Design the body of a carton gripper. It hangs from a robot and spreads vacuum to twelve cups.

Datum: the robot's flange face, with z downward. An adapter ends in a 72 mm spigot from z = 16 to 30, with four radial M5 threads at z = 23, the first 20° round from the x axis and the others every 90°. The cups seat at z = 154 in G1/4 inserts, 17 mm across and 10 long. They stand at x = ±27.5 and ±82.5 with y = ±56, and at x = ±136 with y = ±68.

A vacuum ejector screws in from one long side through an M20 insert (24 mm across, 13 long), with its 14.9 mm stem reaching 55 mm inward. It sucks through ports 20 to 38 mm along the stem. It blows out of the stem's end, which an O-ring seals in a glued sleeve, 18 mm across and 14 long, and that air must leave on the other side, apart from the vacuum, through a silencer in a second M20 insert.

Vacuum is 0.6 bar. The carton weighs 28.5 kg, has its centre at z = 335, and is accelerated at 5 m/s². Keep it light. 120 a year.

Twelve curved ducts, a vacuum room and a separate exhaust can't be drilled or moulded in one piece, so I sinter it in PA12. Walls are 2.5 mm.

A flared box, 80 mm wide and up to 214 long, feeds twelve branches with 14 mm bores. A flat 3 mm grid ties them together. A 30 mm duct crosses the box for the exhaust. Plugged M20 holes at both ends let the powder out.

The vacuum pulls on the flat bottom, 75 mm wide inside. Three 2 mm bulkheads cut its free span to 53 mm: 0.5 x 0.06 x (53/2.5)² gives 13 MPa, about half of what an open box would see. Each has a 16 mm hole for the air.

The neck is 86 mm across, with a 6.8 mm wall round the spigot. Weight and lift put 105 N on each M5 screw, and the sideways pull of 143 N at 312 mm adds up to 560 N. That bears about 20 MPa on the nylon; creep needs a test.

The part in CadQuery (millimetres):

```python
"""Gripper manifold."""

import math
import cadquery as cq

X, Y, Z = cq.Vector(1, 0, 0), cq.Vector(0, 1, 0), cq.Vector(0, 0, 1)
BOTH = (1, -1)
METRIC = {  # pitch, clear, head, counterbore, key
    2.5: (0.45, 2.9, 4.5, 5.5, 2),
    3: (0.5, 3.4, 5.5, 6.5, 2.5),
    4: (0.7, 4.5, 7, 8, 3),
    5: (0.8, 5.5, 8.5, 10, 4),
    6: (1, 6.6, 10, 11, 5),
    8: (1.25, 9, 13, 15, 6),
    10: (1.5, 11, 16, 18, 8),
    12: (1.75, 13.5, 18, 20, 10),
}


def polar(radius, angle, z=0):
    return cq.Vector(radius * math.cos(math.radians(angle)), radius * math.sin(math.radians(angle)), z)


def disc(d, z0, z1):
    return cq.Workplane("XY", origin=(0, 0, z0)).circle(d / 2).extrude(z1 - z0)


def peg(point, along, d, length):
    return cq.Workplane(cq.Plane(origin=point, normal=along)).circle(d / 2).extrude(length)


ADAPTER_T = 16
ADAPTER_SPIGOT = 72
ADAPTER_END = 30
NECK_BOLT = 5
NECK_D, NECK_END, NECK_FLOOR = 86, 66, 6
MANIFOLD_ROWS = [(54, 140, 34), (64, 170, 32), (80, 196, 30), (96, 210, 27), (112, 214, 26), (128, 214, 26)]  # z, length, corner
MANIFOLD_W, MANIFOLD_WALL, MANIFOLD_END = 80, 2.5, 115
CUP_PITCH = 55
CUP_THREAD = (13.157, 1.337)
CUP_ROW = [(-136, 68), *((k * CUP_PITCH, 56) for k in (-1.5, -0.5, 0.5, 1.5)), (136, 68)]
CUPS = CUP_ROW + [(-x, -y) for x, y in CUP_ROW]
BULKHEAD_X, BULKHEAD_T, BULKHEAD_Z, BULKHEAD_WAY = (-CUP_PITCH, 0, CUP_PITCH), 2, 82, 16  # they keep the walls from caving in under vacuum
BRANCH_D, BRANCH_BORE, BRANCH_Z, BRANCH_BEND, BRANCH_END, BRANCH_ROOT = 19, 14, 111, 22, 154, (92, 16)
BRACE_Z, BRACE_T = 139, 3  # one flat grid ties the branches together
EJECTOR_Z, EJECTOR_FACE, EJECTOR_THREAD, END_PLUG_Z = 70, 45, (20, 1.5), 110
EJECTOR_STEM = (14.9, 55)
NOSE_SEAT = (18, 15, 14)
NOSE_Y, DUCT_D = EJECTOR_FACE - EJECTOR_STEM[1], 30  # from there the exhaust duct crosses the vacuum room to the silencer
BUSHES = {"G1/4": (CUP_THREAD, 17, 10), "M20": (EJECTOR_THREAD, 24, 13)}  # thread, outside, length
MANIFOLD_PORTS = [  # mouth, way out, bush, depth of the way; the powder leaves at the two ends
    *[((*cup, BRANCH_END), Z, "G1/4", 15) for cup in CUPS],
    *[((0, side * EJECTOR_FACE, EJECTOR_Z), Y * side, "M20", 16) for side in BOTH],
    *[((side * MANIFOLD_END, 0, END_PLUG_Z), X * side, "M20", 25) for side in BOTH],
]


def neck_screws(d):
    return [(polar(d / 2, a, (ADAPTER_T + ADAPTER_END) / 2), polar(-1, a)) for a in range(20, 360, 90)]


def branch(cup, d, end):
    """A tube from the manifold's middle out and down to one cup."""
    x, y = cup
    root = cq.Vector(math.copysign(min(abs(x), BRANCH_ROOT[0]), x), math.copysign(BRANCH_ROOT[1], y), BRANCH_Z)
    run = cq.Vector(x, y, BRANCH_Z) - root
    line = (
        cq.Workplane(cq.Plane(origin=root, xDir=run, normal=run.cross(Z)))
        .lineTo(run.Length - BRANCH_BEND, 0)
        .tangentArcPoint((run.Length, BRANCH_BEND), relative=False)
        .lineTo(run.Length, end - BRANCH_Z)
    )
    return cq.Workplane(cq.Plane(origin=root, normal=run)).circle(d / 2).sweep(line)


def plenum(wall):
    """The manifold's body, or the room that lies a wall's thickness inside it."""
    top, under = MANIFOLD_ROWS[0][0] + wall, MANIFOLD_ROWS[-1][0] - wall
    sections = []
    for z, length, corner in MANIFOLD_ROWS:
        outline = (
            cq.Workplane("XY", origin=(0, 0, min(max(z + wall, top), under)))
            .rect(length - 2 * wall, MANIFOLD_W - 2 * wall)
            .val()
        )
        sections.append(outline.fillet2D(corner - wall, outline.Vertices()))
    return cq.Workplane(obj=cq.Solid.makeLoft(sections))


room = (
    plenum(MANIFOLD_WALL)
    .union(disc(ADAPTER_SPIGOT - 2, ADAPTER_END + NECK_FLOOR, NECK_END))
    .cut(peg((0, EJECTOR_FACE, EJECTOR_Z), -Y, DUCT_D, 15))
    .cut(peg((0, NOSE_Y + NOSE_SEAT[2], EJECTOR_Z), -Y, DUCT_D, MANIFOLD_W))
)
for x in BULKHEAD_X:
    room = room.cut(
        cq.Workplane("XY", origin=(x, 0, BULKHEAD_Z))
        .box(BULKHEAD_T, 2 * MANIFOLD_W, BRANCH_END - BULKHEAD_Z, centered=(True, True, False))
    )
for x in BULKHEAD_X:
    room = room.union(peg((x - BULKHEAD_T, 0, END_PLUG_Z), X, BULKHEAD_WAY, 2 * BULKHEAD_T))

windows = cq.Sketch().rarray(CUP_PITCH, 34, 5, 3).rect(40, 26).reset().vertices().fillet(10)
brace_plane = cq.Plane(origin=(0, 0, BRACE_Z - BRACE_T))
brace = (
    cq.Workplane(brace_plane)
    .polyline(CUPS)
    .close()
    .extrude(BRACE_T)
    .cut(cq.Workplane(brace_plane).placeSketch(windows).extrude(BRACE_T))
)

manifold = plenum(0).union(disc(NECK_D, ADAPTER_T, NECK_END))
for side in BOTH:
    manifold = manifold.union(peg((side * MANIFOLD_END, 0, END_PLUG_Z), X * -side, 30, 24))
manifold = manifold.union(peg((0, EJECTOR_FACE, EJECTOR_Z), -Y, DUCT_D, 2 * EJECTOR_FACE))
for cup in CUPS:
    manifold = manifold.union(branch(cup, BRANCH_D, BRANCH_END))
for cup in CUPS:
    manifold = manifold.union(peg((*cup, BRANCH_END), -Z, BRANCH_D + 3, 12))
manifold = (
    manifold.union(brace)
    .cut(disc(ADAPTER_SPIGOT + 0.4, ADAPTER_T, ADAPTER_END + 1))
    .cut(room)
)
for cup in CUPS:
    manifold = manifold.cut(branch(cup, BRANCH_BORE, BRANCH_END - 15))
_, clear, *_ = METRIC[NECK_BOLT]
for point, along in neck_screws(NECK_D):
    manifold = manifold.cut(peg(point, along, clear, 8))
for mouth, out, bush, deep in MANIFOLD_PORTS:
    (thread, _), outside, length = BUSHES[bush]
    manifold = manifold.cut(peg(mouth, -out, thread, deep)).cut(peg(mouth, -out, outside + 0.2, length))
manifold = (
    manifold.cut(peg((0, NOSE_Y, EJECTOR_Z), Y, NOSE_SEAT[0] + 0.2, NOSE_SEAT[2]))
    .cut(peg((0, NOSE_Y, EJECTOR_Z), -Y, NOSE_SEAT[1], EJECTOR_FACE + NOSE_Y))
)

result = manifold
```
